Wet, gritty compound surrounds the sliding air tube of a texture gun, and this part must keep it out of the tube's front bush while the tube moves 15 mm towards that bush. Take the bush flange's front face as zero. The flange is 22 mm across and 3 thick, the bush behind it 16 across, and its support begins 5 mm behind zero. On the tube, a 9 mm diameter seat runs from 34 to 30 mm ahead of zero and ends at a shoulder of 9.92; a ring of 12 mm bore, 3 mm long, will be pushed over whatever sits there. The chamber leaves at least 30 mm of diameter. Oil from the bush reaches the inside. Quantity: 6,000 a year.

A folding bellows has no rubbing face for grit to wear. Nitrile takes both the water and the bush's oil.

Five flanks of 6 mm span the 30 mm between seat and flange. At full travel each has 3 mm left, room for a wall 1 mm thick. As moulded, the inside swings between radii of 6.7 and 10 mm, 1.7 mm clear of the tube. Folding deepens the swing, because a flank keeps its length of 6.8 mm: at full travel it is about 6.2 mm. Shared between roots and crests, that leaves the roots about 0.3 mm from the tube and takes the crests' outside to a radius of about 12.5 mm, within the chamber's 15. The root beside the cuff has the least room, as the flange fixes the cuff's radius at 11 mm: 6.2 less is 4.8, under the tube's 4.96, so it is expected to touch the tube near the end of the travel; a first moulding must be tried at full travel for rubbing there.

Each end holds by stretch. The nose is moulded with an 8.6 mm bore for the 9 mm seat and is 12.2 mm outside, so the 12 mm ring squeezes it; a chamfer lets the ring start. The cuff is 0.8 mm smaller than the flange, and a 1.5 mm lip grips behind it, which keeps the cuff from being drawn off.

It is compression-moulded round a core pin. The folds are shallow because the roots must stretch by about half to strip over the crests.

The part in CadQuery (millimetres):

```python
"""Boot, as moulded. z runs back along the tube; the flange's front face, the brief's zero, is at z = 43."""

from math import hypot
import cadquery as cq

BUSH_D = 16
BUSH_FLANGE_D = 22
BUSH_FLANGE = 3
NOZZLE_END = 9
TUBE_STEP = 13
BUSH_X = (43, 110.5)  # the flanges' front faces
BOOT_X, BOOT_NOSE_D, BOOT_NOSE_BORE, BOOT_CUFF_D, BOOT_LIP, BOOT_STRETCH = NOZZLE_END + 0.5, 12.2, 8.6, 24, 1.5, 0.8
BOOT_WALL, BOOT_FLANKS, BOOT_ROOT, BOOT_CREST = 1, 5, 6.7, 10


def outline(corners):
    """A face through corners (x, y) or (x, y, radius), facing +z."""
    points = [c[:2] for c in corners]
    face = cq.Sketch().polygon(points + points[:1])
    for x, y, *radius in corners:
        if radius:
            face = face.vertices(cq.NearestToPointSelector((x, y, 0))).fillet(*radius).reset()
    return face


def turned(profile):
    """A solid of revolution about z from points (radius, z)."""
    return cq.Workplane("XZ").placeSketch(outline(profile)).revolve(360, (0, 0, 0), (0, 1, 0))


def boot_profile():
    """Inside and outside of the bellows: its nose is stretched on the tube's step, its cuff and lip over the front bush's flange."""
    step, lip = (BUSH_X[0] - TUBE_STEP) / BOOT_FLANKS, BUSH_X[0] + BUSH_FLANGE
    nose, cuff, bore = BOOT_NOSE_D / 2, (BUSH_FLANGE_D - BOOT_STRETCH) / 2, (BUSH_D - BOOT_STRETCH) / 2
    folds = [((BOOT_ROOT, BOOT_CREST)[k % 2], TUBE_STEP + k * step) for k in range(1, BOOT_FLANKS)]
    wall = BOOT_WALL * hypot(1, (BOOT_CREST - BOOT_ROOT) / step)
    inside = [(BOOT_NOSE_BORE / 2, BOOT_X), (BOOT_NOSE_BORE / 2, TUBE_STEP), (nose - 0.7, TUBE_STEP), *((r, z, 1) for r, z in folds),
              (cuff, BUSH_X[0] - 0.5), (cuff, lip), (bore, lip), (bore, lip + BOOT_LIP)]
    outside = [(nose - 0.5, BOOT_X), (nose, BOOT_X + 0.8), (nose, TUBE_STEP - 0.5), *((r + wall, z, 1) for r, z in folds),
               (BOOT_CUFF_D / 2, BUSH_X[0] - 0.5, 1), (BOOT_CUFF_D / 2, lip + BOOT_LIP, 1)]
    return inside, outside


inside, outside = boot_profile()

result = turned(outside + inside[::-1])
```
